A flat cable, 19 mm wide, runs from a forearm box into a soft sensing layer on the hand. Its contacts must never feel a pull. Design the piece that takes the pull instead and holds the layer's rear end to the cuff.

Distances are from the glove's wrist seam, back along the arm. A loop-faced band on the cuff, 27.5 mm in outside radius with a 10 mm flat on top, runs from 4.3 to 35.5 mm. The layer lies over it, with the contacts 6 to 11 mm from the seam; across the arm they reach from the wrist's middle to 17 mm on the thumb's side. The box has two studs 48 mm from the seam, 9 mm apart, centred 5 mm to the thumb's side of the wrist's middle. Their necks are 3 mm thick and 1.3 mm high, their heads 4.4 mm. When the piece is taut between cuff and studs, the cable still has 0.8 to 1 mm of slack.

The pull is up to 5 N, and the 30 g box may hang from the piece. It must come off by hand. Ten a year.

Anything that stretches would hand the pull on to the cable, so this is mushroom hook tape, 0.8 mm thick and laser-cut. The hooks grip the band and peel off by hand.

The main area is as long as the band is wide, 31 mm, and 23 mm across the arm, bent to the cuff. At 15 N/cm² it holds about 100 N. Glued under the layer, it reaches forward to 4.3 mm from the seam, past the contacts, so the layer can't stretch under them.

A tongue 17 mm wide runs back to the studs, with a 2 mm radius where it leaves the main area. Its two holes are 3.2 mm, a close fit on the necks. A slit 0.8 mm wide runs from each hole toward the hand and lets the 4.4 mm head through. Under load the stud bears on the opposite, uncut side, where at least 2.4 mm of tape remains.

The model, in build123d:

```python
"""Cuff patch. As long as the cuff's strap is wide, with a narrower tongue toward the box.

Drawn bent, as worn: x runs across the arm, away from the thumb, y up and z toward the hand.
The origin is in the wrist's middle, 28.4 mm behind the wrist seam.
"""

import math
from build123d import *

WRIST_HEIGHT = 66
JOINT_PLAY = 0.1
CLOTH = 0.8
ELASTIC = 1.2
FAR = 200  # beyond every seam
WRIST_SEAM = 0
CUFF_REAR, CUFF_R, CUFF_FLAT = -44, 26, 10
CUFF_STRAP_T, CUFF_STRAP_X = 1.5, (-35.5, -4.3)
CUFF_LAP, CUFF_HOOK_W = 55, 25  # the strap's end laps the flat and so many degrees more, 37 mm, with hook tape under it
BEAD_W = 4.2
BEAD_H = 1.8
BAND_W, BAND_LAP = 8, 95  # hook-and-loop rings; their lap in degrees lets them out by 8 mm
BAND_R = {"large": 11, "medium": 9.5, "small": 8.5}
PATCH_R = 1
CUFF_PATCH_FLAT, CUFF_PATCH_TURN = 8.5, 27  # across the arm, straight and in degrees
TETHER_W, TETHER_END = 17, -52.5  # the tongue's width, and its end along the arm, counted from the wrist seam toward the hand
BUTTONHOLE_D, BUTTONHOLE_SLIT = 3.2, (4.5, 0.8)  # the slit points away from the loaded side
UNIT = Pos(-72.9, -2.5, 39.2) * Rot(-6, -1, -3)  # strapped on in line with the cable
LUG = Pos(24.5, 0, -12.5) * Rot(9, 0, 0)  # under the cable, in line with the cuff: its two studs take the cuff patch's tongue
STUD_PITCH = 9
STUD_H = 1.3
STRAP_W = 25
STRAP_T = ELASTIC
STRAP_R, STRAP_CENTRE, STRAP_LAP, ARM_FLAT, NEAR_TURN = 24.6, (8.5, -25.2), 60, 10, -99.2  # its ends lap by 37 mm
STRAP_PATH = [  # straight, radius, turn: round the arm, over the near bar, under the box, over the far bar, to the free end
    (1, STRAP_R, -STRAP_LAP), (ARM_FLAT, STRAP_R, NEAR_TURN), (21.2, 1.9, -102), (4.1, 4, 21.2), (29, 4, 21.2), (4.1, 1.9, -68.5),
    (9.9, STRAP_R + STRAP_T + 2 * CLOTH, -132.7), (29, 0, 0)]
HOOK_TAPE_W = 20
HOOK_TAPE_R = STRAP_R + (STRAP_T + CLOTH) / 2  # hook tape outside the strap's inner end, loop tape inside its free end
HOOK_TAPE_PATH = [(1, HOOK_TAPE_R, -STRAP_LAP), (ARM_FLAT, HOOK_TAPE_R, NEAR_TURN), (3, 0, 0)]
LOOP_TAPE_PATH = [(1, HOOK_TAPE_R + CLOTH, -STRAP_LAP), (23, 0, 0)]


def tape_section(start, heading, path, thick, shift=0.0):
    """The edge of a wrapped tape, from steps (straight, radius, turn) along its middle."""
    edges, ends = [], []
    for offset in (Pos(0, shift + thick / 2), Pos(0, shift - thick / 2)):
        place = Pos(start) * Rot(0, 0, heading)
        first = (place * offset).position
        for straight, radius, turn in path:
            edges.append(Edge.make_line((place * offset).position, (place * Pos(straight, 0) * offset).position))
            place, r = place * Pos(straight, 0), math.copysign(radius, turn)
            if turn:
                bend = [place * Pos(0, r) * Rot(0, 0, turn * k / 2) * Pos(0, -r) for k in range(3)]
                edges.append(Edge.make_three_point_arc(*((p * offset).position for p in bend)))
                place = bend[-1]
        ends.append((first, (place * offset).position))
    return Face(Wire(edges + [Edge.make_line(*pair) for pair in zip(*ends)]))


def round_wrist(radius):
    """Start, heading and path of a tape whose ends meet under the wrist."""
    return (0, -radius), 180, [(CUFF_FLAT / 2, radius, -180), (CUFF_FLAT, radius, -180), (CUFF_FLAT / 2 - JOINT_PLAY, 0, 0)]


def lap_start(centre, path):
    """Start and heading of a tape whose first bend ends under the arm, below the centre of that bend."""
    straight, radius, turn = path[0]
    return (Pos(centre) * Rot(0, 0, -turn) * Pos(straight, -radius)).position, 180 - turn, path


CUFF_MID, CUFF_STRAP_R, CUFF_HOOK_R = CUFF_R - ELASTIC / 2, CUFF_R + CUFF_STRAP_T / 2, CUFF_R + CUFF_STRAP_T + CLOTH / 2
BEAD_MID = CUFF_R + BEAD_H / 2
CUFF_CENTRE, CUFF_STEP = (CUFF_FLAT / 2, 0), CUFF_STRAP_T + CLOTH  # the strap's end climbs by this step onto its start
CUFF_STRAP_PATH = [(1, CUFF_STRAP_R, -CUFF_LAP), (CUFF_FLAT, CUFF_STRAP_R, -180),
                   (CUFF_FLAT + CUFF_STEP / math.sin(math.radians(CUFF_LAP)), CUFF_STRAP_R, CUFF_LAP - 180),
                   (CUFF_STEP / math.tan(math.radians(CUFF_LAP)), CUFF_STRAP_R + CUFF_STEP, -CUFF_LAP), (CUFF_FLAT, 0, 0)]
TAPES = {  # start, heading, path, thickness, width
    "cuff": (*round_wrist(CUFF_MID), ELASTIC, WRIST_SEAM - CUFF_REAR),
    "binding": (*round_wrist(BEAD_MID), BEAD_H, BEAD_W),
    "cuff strap": (*lap_start(CUFF_CENTRE, CUFF_STRAP_PATH), CUFF_STRAP_T, CUFF_STRAP_X[1] - CUFF_STRAP_X[0]),
    "cuff hook tape": (*lap_start(CUFF_CENTRE, [(1, CUFF_HOOK_R, -CUFF_LAP), (CUFF_FLAT - 1, 0, 0)]), CLOTH, CUFF_HOOK_W),
    "cuff patch": ((CUFF_PATCH_FLAT - CUFF_FLAT / 2, CUFF_HOOK_R), 180, [(CUFF_PATCH_FLAT, CUFF_HOOK_R, CUFF_PATCH_TURN), (1, 0, 0)], CLOTH, CUFF_STRAP_X[1] - TETHER_END),
    "arm strap": (*lap_start(STRAP_CENTRE, STRAP_PATH), STRAP_T, STRAP_W),
    "hook tape": (*lap_start(STRAP_CENTRE, HOOK_TAPE_PATH), CLOTH, HOOK_TAPE_W),
    "loop tape": (*lap_start(STRAP_CENTRE, LOOP_TAPE_PATH), CLOTH, HOOK_TAPE_W),
    **{f"{size} band": ((-CLOTH, -r - CLOTH / 2), 0, [(CLOTH, r + CLOTH / 2, 290), (CLOTH, r + CLOTH / 2 + 0.35, 70 + BAND_LAP), (CLOTH, 0, 0)], CLOTH, BAND_W)
       for size, r in BAND_R.items()},
}


def make_tape(name):
    """Tape that is cut flat and wrapped."""
    start, heading, path, thick, width = TAPES[name]
    with BuildPart() as tape:
        extrude(tape_section(start, heading, path, thick), amount=width / 2, both=True)
    return tape.part


def buttonholes():
    """Where the box's studs pass through the cuff patch, in its own frame."""
    lug = on_cuff(TETHER_END, CUFF_STRAP_X[1]).inverse() * WRIST_UNIT * LUG
    return [(lug * Pos(0, side * STUD_PITCH / 2, STUD_H / 2)).position for side in (-1, 1)]


def buttonhole():
    """A round hole with a slit toward the sketch's +y, which is toward the hand."""
    with BuildSketch() as hole:
        Circle(BUTTONHOLE_D / 2)
        with Locations((0, BUTTONHOLE_SLIT[0] / 2)):
            SlotOverall(*BUTTONHOLE_SLIT, rotation=90)
    return hole.face()


HAND = Pos(0, 0, WRIST_HEIGHT)
ACROSS = Location(Plane.YZ)
WRIST_UNIT = HAND * UNIT


def on_cuff(rear, front):
    return HAND * Pos((rear + front) / 2, 0, 0) * ACROSS


(far_edge, _), *_, length = TAPES["cuff patch"]
shoulder, hole = CUFF_STRAP_X[0] - TETHER_END - length / 2, buttonhole()
with BuildPart() as patch:
    add(make_tape("cuff patch"))
    with BuildSketch(Plane.XZ):
        with Locations((far_edge - TETHER_W, shoulder)):
            RectangleRounded(length, length, 2 * PATCH_R, align=(Align.MAX, Align.MAX))
        with Locations([(at.X, at.Z) for at in buttonholes()]):
            add(hole)
    extrude(amount=FAR, both=True, mode=Mode.SUBTRACT)

result = patch.part
```
